- Carries the thumb of a prosthetic hand on its pivot.
- Shaft: fixed, ground stainless steel, 3.98 mm.
- Along the shaft the part lies between two aluminium faces, at z = 0 and z = 11.6, and may rub on either.
- Thumb: a 3 mm aluminium blade with a 6 mm bore, at z = 8.5 to 11.5. It must be fixed to this part and stay square to the shaft.
- A link that moves the thumb sweeps past, and leaves 6.3 mm of radius below the blade.
- Motion: 42° to and fro, some hundred times a day.
- Load: 390 N across the shaft in a full grip, partly from the link, which pushes about 4 mm below the blade.
- It is greased once, at assembly.
- Quantity: 500 a year.

A slow, swinging joint with 390 N on a 4 mm shaft suits a plain bearing. Phosphor bronze runs well on ground steel with little grease, and is simply turned and reamed.

The blade alone would give 3 mm of bearing and would tilt, since the link pushes beside it. So the hub fills the gap between the frame's faces: 11.4 mm long, with 0.1 mm of play at each end. The mean pressure is 390 / (4 × 11.4) = 8.6 MPa, low for bronze. The bore is 4.02 mm, 0.04 mm over the shaft.

A neck of 6.03 mm is pressed into the blade. Below it the body is 12 mm across, which stays 0.3 mm clear of the link. That gives the widest shoulder the room allows, and the shoulder keeps the blade square where a 3 mm press fit alone would work loose.

The part in OpenSCAD (millimetres):

```openscad
// Thumb hub, along z. The frame's lower face, z = 0 in the brief, is at z = 6 here.

$fn = 96;

LEAD = 0.3;
PLAY = 0.1;
PRESS = 0.03;
BLADE = 3;
INDEX_AT = 14.5;
BLADE_TOP = INDEX_AT + BLADE;
EAR_IN = 6;
PIVOT_D = 4;
HUB_NECK = 6;

bore_r = (PIVOT_D + 0.02) / 2;
bore_lead = 0.2;
hub_r = 12 / 2;
neck_r = (HUB_NECK + PRESS) / 2;
bottom = EAR_IN + PLAY;

// The half section to revolve about z, from points [radius, z].
THUMB_HUB = [
    [bore_r + LEAD, bottom],
    [hub_r - LEAD, bottom],
    [hub_r, bottom + LEAD],
    [hub_r, INDEX_AT],
    [neck_r, INDEX_AT],
    [neck_r, BLADE_TOP - LEAD],
    [neck_r - LEAD, BLADE_TOP],
    [bore_r + bore_lead, BLADE_TOP],
    [bore_r, BLADE_TOP - bore_lead],
    [bore_r, bottom + LEAD]
];

rotate_extrude()
    polygon(THUMB_HUB);
```
